Design the dust door of a network socket, 1,000,000 a year, for indoor use and UL 94 V-0: a plug pushes it 90° inward, and it then serves as the floor of the 11.9 mm wide port. Measured from the middle of the face's lower edge (x across, y back, z up), it turns on 1.6 mm bosses at y = z = 1.9, whose ends lie at x = -4.4 and 3.9, and shuts against the back of the face at y = 1.4, above z = 11. Open, it lies on a floor at z = 1.1, which falls away before y = 5 to a sill 0.45 mm high and ends at y = 3.9; it carries the plug at z = 4.2, gives its latch slots of 6.3 and 4.06 mm with a catch at y = 2.4, and passes a 50 N pull to the edge of a floor window, 5.4 mm wide, at y = 8.95; a coil spring of 2.6 mm outside diameter sits round the right pivot and pushes the door shut. The left boss stands on a cheek that fills the corner outside x = -5.3, back to y = 3 and up to z = 2.8.

As both door and port floor, this piece needs depth for the plug's latch, so two ribs stand 2.1 mm proud of its 1 mm plate with a 6.3 mm channel between them. It is moulded in ABS V0. The ribs are cored from behind to a 1 mm front wall, and the right-hand core also houses the spring. Before the spring's coil that wall is only 0.6 mm thick, and it runs out at the rounded toe. A V-0 listing holds only down to its stated thickness, for most ABS about 1.5 mm, so ABS V0 alone doesn't meet the brief: the grade must be listed V-0 at 0.6 mm or less, and if no ABS is, the door must be moulded in a flame-retardant PC/ABS or PC that is.

Two steps in the channel catch the plug's latch. They bear 50 / (2 x 1.12 x 0.75) = 30 MPa at full overlap. A ledge 5 mm wide and 1.2 mm thick hands the pull to the floor window with a gap of 0.05 mm. The 1.8 mm pockets leave 0.1 mm round the bosses, so the ledge bears before the pivots do.

The heel is rounded to 1.8 mm about the pivot, which lies 1.9 mm above the socket's lower edge, so it never swings out below. Two tabs at the top stop the door behind the face. Ramps lead the bosses into their pockets.

CAD program (FreeCAD, mm):

```python
"""Shutter."""

import math

import FreeCAD as App
import Part
from FreeCAD import Vector

WALL = 1
GAP, PLAY = 0.05, 0.2  # at seams; between mouldings that move
EDGE_R = 0.2
PORT_W, PORT_H, PORT_TOP = 11.9, 6.8, 11
CHANNEL_W = 6.3
TAB_SLOT_W = 4.06
CATCH_Y = 2.4
CHEEK_X = -5.3
CHEEK_H = 2.8
FACE_T = 1.4
FLOOR_T = 1.1
FLOOR_Y = 5
HINGE_Y = 1.9
HINGE_Z = 1.9
POCKET_D = 1.8
BOSS_IN = 0.7
WEB_X = 4.6
DOOR_W, DOOR_FOOT, DOOR_TOP = PORT_W - 2 * PLAY, 0.4, 10.6
RIB_Y = HINGE_Y + HINGE_Z - (PORT_TOP - PORT_H)  # open, the ribs are the port's floor
BACK_Y = HINGE_Y + HINGE_Z - FLOOR_T  # open, the back lies on the housing's floor
RIB_Z, RIB_R, TOE_Y, TOE_R, NOTCH_X, NOTCH_Z = 3.9, 0.8, 0.05, 0.9, 4.2, 9.2
HEEL_Y, KNEE_Y, KNEE_Z, RAMP_Z = 2.6, 2.15, 4.2, 5.5
HEEL_R = HINGE_Z - PLAY / 2  # the heel swings above the face's lower edge, clear of a faceplate's window
STEP_Y, STEP_Z, SEAT_Y = 1.2, 1.8, 2.15
STOP_W, STOP_H = 1.1, 0.6
LEDGE_W, LEDGE_Z, LEDGE_L, LEDGE_H = 5, 9, 1.2, 0.9  # takes the cord's pull off the pivots
WIRE_D = 0.2
COIL_R = 1.2
FLANGE_Y = HINGE_Y - COIL_R - WIRE_D / 2  # the spring's leg lies behind the right rib's front wall


def pad(width, z0, z1, y0, y1, x=0):
    """A block from y0 to y1, centred on x."""
    return Part.makeBox(width, y1 - y0, z1 - z0, Vector(x - width / 2, y0, z0))


def rib(corners, x0, x1):
    """Extrudes a side outline of (y, z) corners from x0 to x1; a third number rounds the corner."""
    points = [Vector(x0, corner[0], corner[1]) for corner in corners]
    solid = Part.Face(Part.makePolygon([*points, points[0]])).extrude(Vector(x1 - x0, 0, 0))
    for y, z, r in (corner for corner in corners if len(corner) == 3):
        edges = [e for e in solid.Edges if all(math.hypot(v.Y - y, v.Z - z) < 1e-6 for v in e.Vertexes)]
        solid = solid.makeFillet(r, edges)
    return solid


def on_hinge(d, x0, x1):
    """Extrudes a circle about the shutter's axis from x0 to x1."""
    return Part.makeCylinder(d / 2, abs(x1 - x0), Vector(min(x0, x1), HINGE_Y, HINGE_Z), Vector(1, 0, 0))


plate_y, catch_z, ramp_y = BACK_Y - WALL, CATCH_Y - HINGE_Y + HINGE_Z, HINGE_Y + POCKET_D / 2 + GAP
back = [(BACK_Y, DOOR_TOP), (BACK_Y, FLOOR_Y - GAP), (KNEE_Y + WALL, KNEE_Z), (HEEL_Y + WALL, DOOR_FOOT)]

# Plate, whose channel deepens toward the hinge for the plug's tab, and the ledge on its back
plate = [(HEEL_Y, DOOR_FOOT), (KNEE_Y, KNEE_Z), (plate_y, RAMP_Z), (plate_y, DOOR_TOP), *back]
shutter = rib(plate, -CHANNEL_W / 2, CHANNEL_W / 2)
shutter = shutter.fuse(pad(LEDGE_W, LEDGE_Z, LEDGE_Z + LEDGE_L, BACK_Y, BACK_Y + LEDGE_H))

for side, hub_z in ((-1, RIB_Z), (1, 0)):
    # Rib, notched at the top and cored from behind; on the right the core runs down to house the spring
    front = [(TOE_Y, DOOR_FOOT, TOE_R), (TOE_Y - GAP, CHEEK_H), (RIB_Y, RIB_Z), (RIB_Y, DOOR_TOP, RIB_R)]
    shutter = shutter.fuse(rib(front + back, side * CHANNEL_W / 2, side * DOOR_W / 2))
    notch = [(RIB_Y, NOTCH_Z), (plate_y, NOTCH_Z + RIB_R), (plate_y, DOOR_TOP), (RIB_Y, DOOR_TOP)]
    shutter = shutter.cut(rib(notch, side * CHANNEL_W / 2, side * NOTCH_X))
    shutter = shutter.cut(
        pad(DOOR_W / 2 - WEB_X, hub_z, DOOR_TOP - WALL, FLANGE_Y, FLOOR_Y, x=side * (DOOR_W / 2 + WEB_X) / 2)
    )

    # Catch for a shoulder of the plug's latch, and the stop behind the face
    catch = [(plate_y, DOOR_FOOT), (STEP_Y, STEP_Z), (STEP_Y, catch_z, EDGE_R), (SEAT_Y, catch_z), (plate_y, RAMP_Z)]
    shutter = shutter.fuse(
        rib([*catch, (BACK_Y, RAMP_Z), (BACK_Y, DOOR_FOOT)], side * TAB_SLOT_W / 2, side * CHANNEL_W / 2)
    )
    shutter = shutter.fuse(
        pad(STOP_W, DOOR_TOP, PORT_TOP + STOP_H, FACE_T, FACE_T + WALL, x=side * (DOOR_W - STOP_W) / 2)
    )
shutter = shutter.removeSplitter()

# The heel is rounded about the hinge
heel = pad(DOOR_W, 0, HINGE_Z, HINGE_Y, FLOOR_Y).cut(on_hinge(2 * HEEL_R, -DOOR_W / 2, DOOR_W / 2))
shutter = shutter.cut(heel).removeSplitter()

# Blends down the ribs' outer edges
outer = [
    e
    for e in shutter.Edges
    if all(abs(v.Y - RIB_Y) < 1e-6 and abs(abs(v.X) - DOOR_W / 2) < 1e-6 for v in e.Vertexes)
]
shutter = shutter.makeFillet(EDGE_R, outer)

# Room for the cheek, and the pivot pockets with the ramps that lead the bosses in
room = [(RIB_Y, 0), (FLOOR_Y, 0), (FLOOR_Y, RIB_Z), (FLANGE_Y, RIB_Z), (FLANGE_Y, CHEEK_H + PLAY), (RIB_Y, CHEEK_H + PLAY)]
shutter = shutter.cut(rib(room, -DOOR_W / 2, CHEEK_X + PLAY))
for x, way in ((CHEEK_X + PLAY, 1), (WEB_X, -1)):
    shutter = shutter.cut(on_hinge(POCKET_D, x, x + way * (BOSS_IN + PLAY)))
    ramp = [Vector(x, ramp_y, 0), Vector(x + way * WALL, ramp_y + WALL, 0), Vector(x, ramp_y + WALL, 0)]
    shutter = shutter.cut(Part.Face(Part.makePolygon([*ramp, ramp[0]])).extrude(Vector(0, 0, RIB_Z)))

result = shutter.removeSplitter()
Part.show(result)
```
